- Sliding block of a shaker drive; it takes a link's push and passes it to an arm
- Datum: wrist pin's axis, midway between two guide rods; y runs back along the stroke
- Rods: 8 mm, one 16 mm above and one 16 mm below, running in bought bushes 8 × 10 × 10 mm
- Wrist pin: shank 6.03 mm, 12 mm long, pressed in from the link's side
- Arm: 3 mm plate on the opposite side, two M4 × 10 bolts at y 10 and 32, level with the pin
- Pin collar and arm bear on faces 20 mm apart, with the rods midway between them
- Stroke 20.8 mm; the rods' end plates leave 8.6 mm ahead of the pin and 50.6 mm behind it
- Load: 30 N along y, applied 65 mm below the pin, up to 160 strokes a minute
- Warm, dry housing; annual quantity 300

The load hangs 65 mm below the pin and tries to tip the block with 30 × 65 = 1,950 N mm, so the bushes should stand far apart. A length of 50 mm, 7 ahead of the pin and 43 behind, fits between the end plates at both ends of the stroke. With a bush at each end of each bore, their centres are 40 mm apart. From this tipping each then carries 1,950/40/2 = 24 N, or 0.3 MPa on 8 × 10 mm.

Aluminium 6061-T6 keeps the moving mass low. The block is a plain piece sawn from 20 × 50 mm bar, so only holes remain to be made. The two 10 mm bores run right through and leave 5 mm of wall at the sides and 4 mm above and below.

The wrist pin's hole is reamed to 6.01 mm for 0.02 mm of interference. The arm's holes are tapped M4, 9 mm deep; the bolts use 7 mm of that.

The part in OpenSCAD (millimetres):

```openscad
// Crosshead. Here y = 0 is the block's front end, 7 mm ahead of the wrist pin's axis.

$fn = 96;

THROW = 10.4;
LINK_L = 36;
MOTOR_Y = 49;
SHAFT_OFFSET = 15;
SHAFT_Y = MOTOR_Y + SHAFT_OFFSET;
WRIST_Y = SHAFT_Y + THROW - LINK_L;
PIN_D = 6;
HEAD_W = 20;
HEAD_L = 50;
HEAD_H = 50;
ROD_GAP = 32;
ARM_Y = MOTOR_Y + THROW;
ARM_PITCH = 22;

// Round holes to that depth on both sides of the XY plane.
module bore(points, d, depth) {
    for (p = points)
        translate(p)
            cylinder(d = d, h = 2 * depth, center = true);
}

function row(count, pitch) =
    [for (i = [0 : count - 1]) (i - (count - 1) / 2) * pitch];

HEAD_BORE = 10;
HEAD_WRIST = 7;
WRIST_SEAT = PIN_D + 0.01;
HEAD_TAP = 9;
HEAD_Y = WRIST_Y - HEAD_WRIST;
HEAD_BOLTS = [for (y = row(2, ARM_PITCH)) ARM_Y - HEAD_Y + y];

module head() {
    difference() {
        translate([-HEAD_W / 2, 0, -HEAD_H / 2])
            cube([HEAD_W, HEAD_L, HEAD_H]);

        rotate([90, 0, 0])
            bore([for (z = row(2, ROD_GAP)) [0, z, 0]], HEAD_BORE, HEAD_L);

        rotate([90, 0, 90])
            bore([[HEAD_WRIST, 0, 0]], WRIST_SEAT, HEAD_W);

        translate([HEAD_W / 2, 0, 0])
            rotate([90, 0, 90]) {
                bore([for (y = HEAD_BOLTS) [y, 0, 0]], 4, HEAD_TAP);
                bore([for (y = HEAD_BOLTS) [y, 0, 0]], 3.3, HEAD_TAP + 3);
            }
    }
}

head();
```
